A trailer's brakes give way in reverse because each backplate can rock 9 degrees about the wheel's axis. Design the stop on the swing arm that ends this travel both ways. The 7.94 mm backplate's middle lies 54.6 mm outward from the arm's flat outer face, and contact is along a tangent 124 mm from the wheel's axis. Counted along the tangent from its point nearest the axis, a horn on the backplate arrives at -80 mm, pressing with up to 9.5 kN in forward braking; in reverse a tang 10 mm wide arrives at -2 mm, with about 3.4 kN when parked on a slope. A return spring, 22 mm outside and 17 mm inside, needs a seat at -30 mm and must be kept in line. Between drum and rim, radii from 110 to 175 mm are free. Expect water and grit; the yearly need is 600.

Both contacts and the spring lie on one tangent, so a single flat plate set edgewise along it can serve all three. I cut it by laser from 7.94 mm S355 and weld its foot to the arm; it needs no fold.

The plate is 50 mm long, from the horn's contact at -80 mm to the spring's seat at -30 mm. That length lies in the direction of the load, where it resists bending best. At the foot, forward braking gives 9,500 x 54.6 / 3,308 = 157 MPa, under half of yield. Laid across the load, the same section would be far too weak.

A tang 28 mm long and 10 mm wide runs on from the seat to meet the backplate's tang in reverse. Its diagonal is 12.8 mm, so it fits inside the spring and keeps it in line. The plate's top stands 12 mm above the backplate's middle, 1 mm more than the spring's radius, so the horn bears over its whole thickness.

The model, in build123d:

```python
"""Plate stop. Welded on the swing arm, it takes the brake's torque either way."""

from math import radians, sin, tan
from build123d import *

HEAVY = 7.94
WHEEL_Y = 740
ARM_Y = 580
ARM_T = 25.4
BACKPLATE_Z = -76
BACKPLATE_T = HEAVY
PLATE_STOP_EDGES = (-80, -30)
TANG_W = 10
TANG_L = 28
PLATE_COIL = (22, 2.5)


def pair(size, middle=0):
    return middle - size, middle + size


def run_of(points, radii, closed):
    """Lines from point to point, with an arc of the given radius at each corner."""
    stops = []
    for k, (corner, r) in enumerate(zip(points, radii)):
        if not r:
            stops.append([corner])
            continue
        back, ahead = (points[k - 1] - corner).normalized(), (points[(k + 1) % len(points)] - corner).normalized()
        half = radians(back.get_angle(ahead)) / 2
        stops.append([corner + back * (r / tan(half)), corner + (back + ahead).normalized() * (r / sin(half) - r), corner + ahead * (r / tan(half))])
    edges = []
    for here, there in zip(stops, stops[1:] + stops[:1] * closed):
        if len(here) == 3:
            edges.append(Edge.make_three_point_arc(*here))
        if (there[0] - here[-1]).length > 1e-4:
            edges.append(Edge.make_line(here[-1], there[0]))
    return Wire(edges)


def outline(points, plane=Plane.XY):
    """A closed sketch; a third number rounds that corner."""
    if sum(a[0] * b[1] - a[1] * b[0] for a, b in zip(points, [*points[1:], points[0]])) < 0:
        points = points[::-1]
    return plane * Face(run_of([Vector(p[0], p[1]) for p in points], [p[2] if len(p) > 2 else 0 for p in points], True))


def oblong(u0, u1, v0, v1, r=0, plane=Plane.XY):
    return outline([(u0, v0, r), (u1, v0, r), (u1, v1, r), (u0, v1, r)], plane)


(heel, seat), foot, top = PLATE_STOP_EDGES, ARM_Y + ARM_T - WHEEL_Y - BACKPLATE_Z + BACKPLATE_T / 2, PLATE_COIL[0] / 2 + 1
with BuildPart() as p:
    extrude(outline([(heel, foot), (seat, foot), (seat, top), (heel, top, 4)]), HEAVY / 2, both=True)
    extrude(oblong(seat, seat + TANG_L, *pair(TANG_W / 2)), HEAVY / 2, both=True)

result = p.part
```
